The side rails of a tracked mower are square steel tubes, 50 x 50 mm with 3 mm walls, and M12 bolts pass straight through them from side to side to hold lift cranks and guide blocks, in places as a pair 28 mm apart. We need a part that keeps each bolt, tightened to 20 kN, from drawing the tube's walls together, and that leaves both faces of the rail flat for the parts clamped there. The rail can be drilled to suit; it lives outdoors in wet grass, and 2,400 are needed a year.

The clamp force has to go past the thin walls, so I put a steel distance tube right through the rail. It is 50 mm long, the same as the rail, so its ends finish flush and the clamped parts seat on them. A 13 mm bore lets an M12 bolt through with 0.5 mm a side. With an outside of 18 mm the section is 122 mm², and 20 kN makes 164 MPa, below the 235 MPa yield of S235. Two sleeves 28 mm apart still leave 10 mm of rail wall between their holes. S235 welds to the rail without trouble and is coated with it. The piece is round tube cut square on the saw, with no machining.

CAD program (FreeCAD, mm):

```python
"""Rail sleeve."""

import FreeCAD as App
import Part
from FreeCAD import Vector

TUBE = 50
RAIL_SLEEVE = (13, 18)


def ring(bore, outside, height):
    outer = Part.makeCylinder(outside / 2, height)
    return outer.cut(Part.makeCylinder(bore / 2, height))


result = ring(*RAIL_SLEEVE, TUBE)
Part.show(result)
```
